At the end of each quadcopter arm this part carries a motor, 10 mm across and 20 mm long, with its front face 15.6 mm up and its leads leaving below; 120,000 are needed a year. Heights count from the top face of the arm's beam and distances from the motor axis: the beam, 7.8 mm wide and deep, has pin holes 18.6 and 10.6 mm inward and ends at 6.7 mm, and its 4.8 mm pins need holes 7.8 mm deep, counterbored 6.2 mm wide and 0.8 mm deep at both ends for their collars and lips. A blade guard pushed on from outside grips a 12.2 mm round from -1 to 7.8 mm and has a window each side for a catch at 4.0 to 6.4 mm, up to 4.6 mm outward and 6.35 mm from the arm's centre line; a landing foot pushes up at -7.8 mm with 13 N, and its key, 2.6 × 1.1 mm, rises to -4.7 mm at 3 mm outward. Thrust is 0.85 N and torque 5.5 mN·m.

The motor sits in a sleeve beside the beam's end, so the foot can push straight up on the sleeve's rim at -7.8 mm. A two-hole lug, 7.8 mm wide and high, lies on the beam and takes its pins.

The motor rests on a ledge at 15.6 - 20 = -4.4 mm. Six straight ribs, 9.9 mm across, grip the 10 mm can. They crush a little, so that the fit forgives small errors in the bore. For that the wall between them must clear the can, so the bore is 10.1 mm wide at the ledge (`SEAT_D`) and widens upward. At 9.94 mm it would stay under 10 mm for the lowest 2.8 mm, and there the whole wall would squeeze the can, not just the ribs. The sleeve's wall is still 0.89 mm thick below the lead-in. Holding the torque takes only 5.5 / 5 = 1.1 N at the can's surface. The inner half of the ledge is open for the leads, and a slot in the outer half takes the foot's key.

Two catches stand in the guard's windows. Each has a ramp on its outer side, which spreads the clip, and a back that holds it.

The part is moulded in PC-ABS. The sleeve is widest at 4.0 mm, under the catches, and tapers 0.6° both ways from there, so the mould parts at that level without slides.

CAD program (OpenSCAD, mm):

```openscad
// Motor holder. The origin lies on the motor's axis, level with the underside of the lug.

$fn = 96;
eps = 0.01;

DRAFT = 0.7;
LEAST_DRAFT = 0.6;
WALL = 1.0;
PITCH = 8;
HOLE_D = 4.85;
SINK_D = 6.2;
SINK_H = 0.8;
BEAM_W = 7.8;
BEAM_H = 7.8;
RING_D = 7.0;
WEB_W = 5.6;
WEB_DEPTH = 0.8;
ARM_L = 42.6;
MOTOR_L = 20;
MOTOR_TOP = 15.6;
SLEEVE_D = 12.2;
SEAT_D = 10.1;
SEAT_GRIP = 9.9;
SEAT_RIBS = 6;
CATCH_Z = 4.0;
CATCH_H = 2.4;
CATCH = [[0, 6.0], [0.6, 6.35], [3.3, 6.35], [4.6, 5.4], [4.3, 4.1]];  // along and across the arm: a sloping back, a flat, and a ramp for the clip's lip
KEY_X = 3.0;
KEY_L = 2.6;
KEY_W = 1.0;

first = 3 * PITCH - ARM_L;
ledge = MOTOR_TOP - MOTOR_L;
mouth = SEAT_D / 2 + (BEAM_H - ledge) * tan(LEAST_DRAFT);


// The convex plan at z0, carried to z1 with its sides leaning in by the draft.
module prism(z0, z1, lean = DRAFT) {
    up = z1 > z0;
    hull() {
        translate([0, 0, up ? z0 : z0 - eps])
            linear_extrude(eps) children();
        translate([0, 0, up ? z1 - eps : z1])
            linear_extrude(eps) offset(delta = -abs(z1 - z0) * tan(lean)) children();
    }
}

// A round boss or core pin of diameter d at z0.
module peg(d, z0, z1, lean = DRAFT) {
    tip = d / 2 - abs(z1 - z0) * tan(lean);
    translate([0, 0, min(z0, z1)])
        cylinder(h = abs(z1 - z0), r1 = z1 > z0 ? d / 2 : tip, r2 = z1 > z0 ? tip : d / 2);
}

// A round-ended strip along x, between the centres x0 and x1.
module strip(x0, x1, w) {
    hull()
        for (x = [x0, x1])
            translate([x, 0]) circle(d = w);
}

// An outline of (x, z) points, carried across from y0 to y1.
module side_profile(points, y0, y1) {
    translate([0, y1, 0])
        rotate([90, 0, 0])
            linear_extrude(y1 - y0) polygon(points);
}

// The toy-brick pin hole from z = 0 upward, counterbored at both ends; it is narrowest where its two core pins meet.
module pin_hole(length = BEAM_H) {
    waist = length / 2;
    mouth = HOLE_D / 2 + (waist - SINK_H) * tan(LEAST_DRAFT);
    near = [[0, -eps], [SINK_D / 2, -eps], [SINK_D / 2, 0], [SINK_D / 2 - 0.03, SINK_H], [mouth, SINK_H]];
    far = [for (i = [len(near) - 1 : -1 : 0]) [near[i][0], length - near[i][1]]];
    rotate_extrude() polygon(concat(near, [[HOLE_D / 2, waist]], far));
}

// The waisted pocket between two pin holes, from z = 0 upward.
module web_pocket(depth = WEB_DEPTH) {
    difference() {
        prism(-eps, depth, 1) square([PITCH / 2, WEB_W], center = true);
        for (x = [-PITCH / 2, PITCH / 2])
            translate([x, 0, 0]) peg(RING_D, -2 * eps, depth + eps, -1);
    }
}

// A row of pin holes along x with the pockets between them, for a beam's height.
module lug_cuts(first, holes) {
    for (k = [0 : holes - 1])
        translate([first + k * PITCH, 0, 0]) pin_hole();
    for (k = [0 : holes - 2])
        translate([first + (k + 0.5) * PITCH, 0, 0]) {
            web_pocket();
            translate([0, 0, BEAM_H]) rotate([180, 0, 0]) web_pocket();
        }
}

module body() {
    for (z = [BEAM_H, -BEAM_H])
        peg(SLEEVE_D, CATCH_Z, z, LEAST_DRAFT);
    for (z = [BEAM_H, 0])
        prism(CATCH_Z, z) strip(first, 0, BEAM_W);
    // Two catches that stand in the windows of the guard's clip
    for (side = [0, 1])
        mirror([0, side, 0])
            prism(CATCH_Z, CATCH_Z + CATCH_H, LEAST_DRAFT) polygon(CATCH);
}

// Motor seat: straight crush ribs grip the 10 mm can, between a lead-in and a ledge; the bore itself clears it
module seat_bore() {
    rotate_extrude()
        polygon([
            [0, ledge], [SEAT_D / 2, ledge], [mouth, BEAM_H - 0.3],
            [mouth + 0.2, BEAM_H], [mouth + 0.2, BEAM_H + eps], [0, BEAM_H + eps]
        ]);
}

module seat_ribs() {
    for (k = [0 : SEAT_RIBS - 1])
        rotate([0, 0, k * 360 / SEAT_RIBS])
            side_profile([
                [SEAT_GRIP / 2, ledge - eps], [SEAT_GRIP / 2, BEAM_H - 2],
                [mouth + 0.05, BEAM_H - 0.8], [mouth + 0.05, ledge - eps]
            ], -0.4, 0.4);
}

// The ledge is open for the leads, and slotted for the key of the landing base
module ledge_opening() {
    translate([0, 0, ledge - WALL - eps])
        linear_extrude(WALL + 2 * eps) {
            intersection() {
                circle(SEAT_D / 2 - 0.9);
                translate([-SEAT_D, -SEAT_D / 2]) square([SEAT_D + 0.4, SEAT_D]);
            }
            translate([KEY_X, 0]) square([KEY_L + 0.2, KEY_W + 0.2], center = true);
        }
}

difference() {
    union() {
        difference() {
            body();
            seat_bore();
        }
        seat_ribs();
    }
    peg(SEAT_D - 0.2, -BEAM_H - eps, ledge - WALL);
    ledge_opening();
    lug_cuts(first, 2);
}
```
